We raise a mower's cutter with a hand-turned acetal screw, and your part is the nut on top of the cutter's cup. Zero is the cup's upper edge, 77.6 mm across. Three bosses for 3.5 mm screws stand round it on a 44.5 mm radius, the first pointing forward.

The screw is right-handed with three starts and a lead of 37.5 mm. It is 40 mm outside and 35 mm at the root, with grooves 3.6 mm wide at the root and flanks at 30°. Two flats, 30 mm apart, run along it. At the top setting one groove's middle crosses +3.6 mm at 38° clockwise from forward, seen from above, and the screw's collar must stop the nut at +13 mm. The cutter weighs 9 N, but someone will force the control against its stop with 2 N m. It runs dry; 20,000 a year.

Forced with 2 N m, a 37.5 mm lead pushes with up to 2π x 2 / 0.0375 = 335 N, far more than the cutter's weight. Nylon takes that and slides well on acetal without grease.

A full internal thread would have to be unscrewed from its mould. Three short lugs do the same work, one for each start and each 55° long. They don't overlap in plan, so two plain cores meet on them and the nut draws straight. The screw's flats can pass one lug at a time, and at least two stay engaged. Their roots then carry the 335 N in shear at about 1.4 MPa.

The lugs have 0.3 mm of play in the grooves. They sit in a collar 13 mm high, whose top is the stop against the screw. A 3 mm plate lies on the cup's edge, with three ears for the screws and three ribs that brace the collar.

CAD program (build123d, mm):

```python
"""Height nut. X points forward and Z up along the screw's axis; the cup's upper edge, zero in the brief, is at Z = 164."""

import math
from build123d import *

GRIP_TURN = 52
CLEAR_D = 4
CARRIER_R = 38
CARRIER_Z = (72, 164)
CAP_SCREW_R = 44.5
SCREW_D = 40
SCREW_ROOT = 35
SCREW_LEAD = 37.5
SCREW_STARTS = 3
SCREW_Z = (133, 177)
THREAD_Z, NUT_TURN, THREAD_PLAY, SCREW_TURN = 167.6, 55, 0.3, GRIP_TURN - 90


def tan(degrees):
    return math.tan(math.radians(degrees))


def polar(radius, degrees, x=0, y=0):
    return (x + radius * math.cos(math.radians(degrees)), y + radius * math.sin(math.radians(degrees)))


def cone(x, y, z0, z1, d, draft=1):
    """A boss or core pin from its free end z0, where it is d across, to its root z1."""
    root = d + 2 * abs(z1 - z0) * tan(draft)
    plane = Plane((x, y, z0), x_dir=(1, 0, 0), z_dir=(0, 0, z1 - z0))
    return Solid.make_cone(d / 2, root / 2, abs(z1 - z0), plane) if draft else Solid.make_cylinder(d / 2, abs(z1 - z0), plane)


def rounded(length, width, radius):
    wire = Wire.make_rect(length, width)
    return wire.fillet_2d(radius, wire.vertices()) if radius > 0.05 else wire


def pad(x, y, z0, z1, size, radius=0, draft=1, turn=0):
    """A rib, pad or pocket from its free end z0, where it has this size, to its root z1."""
    grow = abs(z1 - z0) * tan(draft)
    return Solid.make_loft([Pos(x, y, z) * Rot(0, 0, turn) * rounded(size[0] + 2 * g, size[1] + 2 * g, radius + g if radius else 0) for z, g in ((z0, 0), (z1, grow))], ruled=True)


def three(radius, start=0):
    return [polar(radius, start + 120 * k) for k in range(3)]


def helical(section, z, turn=360):
    """A section of radius and height, wound right-handed from +X at height z."""
    path = Edge.make_helix(SCREW_LEAD, SCREW_LEAD * turn / 360, SCREW_D / 2, center=(0, 0, z))
    return Solid.sweep(Face(Wire.make_polygon([(r, 0, z + h) for r, h in section])), Wire([path]), is_frenet=True)


def thread_groove(play=0):
    """Section of the height screw's groove, with flanks at 30 degrees."""
    root, out = SCREW_ROOT / 2 + play, SCREW_D / 2 + 1
    half = lambda r: 1.8 - play + (r - SCREW_ROOT / 2) * tan(30)
    return [(root, -half(root)), (out, -half(out)), (out, half(out)), (root, half(root))]


def starts(thread):
    return [Rot(0, 0, k * 360 / SCREW_STARTS) * thread for k in range(SCREW_STARTS)]


low = CARRIER_Z[1]
with BuildPart() as nut:
    add([cone(0, 0, low + 3, low, 2 * CARRIER_R + 2), *(cone(x, y, low + 3, low, 11) for x, y in three(CAP_SCREW_R - 0.5))])
    add([cone(0, 0, SCREW_Z[1], low + 1, SCREW_D + 5.6), *(Rot(0, 0, 120 * k + 60) * pad(29, 0, low + 7, low + 1, (15, 2)) for k in range(3))])
    add(cone(0, 0, low - 1, SCREW_Z[1] + 1, SCREW_D + 2 * THREAD_PLAY - 0.2, 0.7), mode=Mode.SUBTRACT)
    add(starts(Rot(0, 0, SCREW_TURN) * helical(thread_groove(THREAD_PLAY), THREAD_Z, NUT_TURN)))  # a short lug for each start, so that it draws straight from its mould
    add([cone(x, y, low - 1, low + 4, CLEAR_D, 0) for x, y in three(CAP_SCREW_R)], mode=Mode.SUBTRACT)

result = nut.part
```
